A laboratory refrigerator has a port in its back for a logger's lead. When no lead is fitted, a stopper closes it against warm, damp room air.
- The port is a rigid plastic tube, 12 mm bore and 14 mm outside, that stands 1.6 mm out of the steel back panel.
- The stopper goes in from the rear and comes out by hand, without tools.
- The condenser stands 45 mm behind the tube's mouth, so the stopper has to come out within that space.
- One of the condenser's brackets is screwed to the panel above the tube, toward the cabinet's middle. Its foot is 1.5 mm thick, and the foot's lower corner all but touches the tube.
- No load except the push and pull of a hand.
- Chamber air of +3 to +16 °C on one side, air warmed by the condenser on the other; wiped with water, detergent or 70% ethanol.
- Quantity: 12,000 a year.

The stopper has to seal a rigid bore and still come out by hand, so it is moulded in soft TPE.

The shank is 10 mm long. It measures 12.6 mm under the head and tapers to 11.9 mm at the tip. The tip therefore enters a 12 mm bore freely, and the shank tightens as it goes in, up to 0.6 mm of squeeze at the mouth. A hollow, 8 mm wide and open at the inner end, leaves a wall of 2 to 2.5 mm that can yield inward. A solid shank would be much stiffer to push in.

The head is 20 mm across and 2 mm thick, and closes the hollow. It lands on the tube's end and overhangs it by 3 mm all round. The tube stands 1.6 mm out of the panel, so a fingernail gets under that rim, except at the corner of the bracket's foot, which lies under it with 0.1 mm to spare. At 12 mm overall, the stopper comes out well within the 45 mm.

CAD program (OpenSCAD, mm):

```openscad
// Port plug.

$fn = 96;

WALL = 2;
PORT_D = 14;
SLEEVE_WALL = 1;

FLANGE_D = 20;
SLEEVE_D = PORT_D - 2 * SLEEVE_WALL + 0.6;
SLEEVE_L = 10;
BORE_D = 8;

// Half section: flange above z = 0, hollow sleeve below, all with draft
rotate_extrude()
    polygon([
        [0, 0],
        [BORE_D / 2 - SLEEVE_L * tan(1), 0],
        [BORE_D / 2, -SLEEVE_L],
        [SLEEVE_D / 2 - SLEEVE_L * tan(2), -SLEEVE_L],
        [SLEEVE_D / 2, 0],
        [FLANGE_D / 2, 0],
        [FLANGE_D / 2 - WALL * tan(1), WALL],
        [0, WALL]
    ]);
```
